At each arm's end a drone carries two motors back to back on a cast mount. This part is one half of the housing round that mount, and a matching half meets it at the plane y = 0. From the pod's middle, x runs outward along the arm and z along the motor shafts. The mount is 106 mm long in x, 88 mm wide in y and 72 mm high. Two of its lugs, 4 mm thick and centred on y = 0, have 3.9 mm holes at x = -58, z = ±49; screws come through them from the other half. Spinning rings of 110 mm diameter begin at z = ±69. Two wiring headers reach in as far as x = -76 and out to y = ±53. Wires and cooling air enter from the arm's side. Expect rotor wash, spray and knocks. 120,000 are needed a year.

Glass-filled nylon takes knocks and farm chemicals, and injection moulding suits 120,000 a year. The half is drawn straight out along y, with 2 mm walls.

The barrel has an outside radius of 81 mm. The mount's corners reach 69 mm, which leaves 6 to 10 mm inside the wall for the motor wires. Both ends cone down to a 58 mm radius and stop at z = ±68, 1 mm short of the spinning rings. Toward the arm, a collar reaching y = 62 and z = ±40 covers the headers. It stays open at x = -88 for wires and air. A ridge runs down the outer side.

Two 8 mm bosses land on the mount's lugs, so the screws clamp the lugs between the halves and the housing can't turn. Each boss has a 2.9 mm pilot hole for a 3.5 mm tapping screw. It is also cored from outside, which keeps its wall thin and limits sink marks.

The model, in CadQuery:

```python
"""Pod back shell. The half that the screws bite into; its bosses are cored from outside."""

import math
import cadquery as cq

SIDES = (1, -1)
PILOT_D = 2.8
POD_R, POD_WAIST, POD_MOUTH_R, POD_H, POD_WALL = 81, 30, 58, 68, 2
POD_RIDGE, POD_COLLAR = 90, (-88, 62, 40)
POD_SCREWS, POD_FIN_T = [(-58, 49), (-58, -49)], 4


def tan(degrees):
    return math.tan(math.radians(degrees))


def rod(at, way, d, length, draft):
    """A cone that narrows along its way."""
    return cq.Workplane(obj=cq.Solid.makeCone(d / 2, d / 2 - length * tan(draft), length, cq.Vector(at), cq.Vector(way)))


def pilot(at, way, depth, d=PILOT_D):
    """A cored hole for a tapping screw."""
    return rod(at, way, d + 0.1, depth, 0.55)


def ridge(inset):
    """The convex body behind facets (point, outward normal); inset gives the room inside a wall."""
    solid = cq.Workplane().box(60, 120, 200, centered=(False, True, True)).translate((40 + inset, 0, 0))
    for side in SIDES:
        facets = [((POD_RIDGE, 0, 0), (1, side * 0.08, 0)), ((POD_RIDGE, side * 17, 0), (0.6, side, 0)),
                  *(((POD_RIDGE, 0, up * (POD_WAIST - 4)), (1, side * 0.08, up * 0.84)) for up in SIDES)]
        for point, normal in facets:
            n = cq.Vector(normal).normalized()
            plane = cq.Plane(origin=cq.Vector(point) - n * inset, normal=n)
            solid = solid.intersect(cq.Workplane(plane).rect(500, 500).extrude(-300))
    return solid


def pod_body(inset):
    """A barrel with coned ends, a ridge on its outer side and a collar toward the arm, round the wiring headers; it runs on past the mouths."""
    slope = (POD_R - POD_MOUTH_R) / (POD_H - POD_WAIST)
    lift, past = inset * math.hypot(1, slope), POD_H + 2 + inset
    r, waist = POD_R - inset, POD_WAIST - (lift - inset) / slope
    mouth = POD_R - lift - slope * (past - POD_WAIST)
    profile = (
        cq.Sketch()
        .polygon([(0, -past), (mouth, -past), (r, -waist), (r, waist), (mouth, past), (0, past), (0, -past)])
        .vertices(">X")
        .fillet(12 - inset)
        .reset()
    )
    barrel = cq.Workplane("XZ").placeSketch(profile).revolve(360, (0, 0, 0), (0, 1, 0))

    end, wide, high = POD_COLLAR
    w, h = wide - inset, high - inset
    shoulder = high - 5 - inset
    section = (
        cq.Sketch()
        .polygon([(0, -h), (w, -shoulder), (w, shoulder), (0, h), (-w, shoulder), (-w, -shoulder), (0, -h)])
        .vertices(">X or <X")
        .fillet(10 - inset)
        .reset()
    )
    collar = cq.Workplane("YZ").workplane(offset=end - 2 - inset).placeSketch(section).extrude(70)
    return barrel.union(ridge(inset)).union(collar)


def pod_half():
    room = (
        cq.Workplane()
        .box(120 - POD_COLLAR[0], 120, 2 * POD_H, centered=False)
        .translate((POD_COLLAR[0], 0, -POD_H))
    )
    return pod_body(0).cut(pod_body(POD_WALL)).intersect(room)


shell = pod_half()
boss_room = pod_body(POD_WALL / 2)
for x, z in POD_SCREWS:
    shell = shell.union(rod((x, POD_FIN_T / 2, z), (0, 1, 0), 8, 70, -0.6).intersect(boss_room))
for x, z in POD_SCREWS:
    shell = shell.cut(rod((x, 16, z), (0, 1, 0), 4.8, 70, -0.6)).cut(pilot((x, 0, z), (0, 1, 0), 14))

result = shell
```
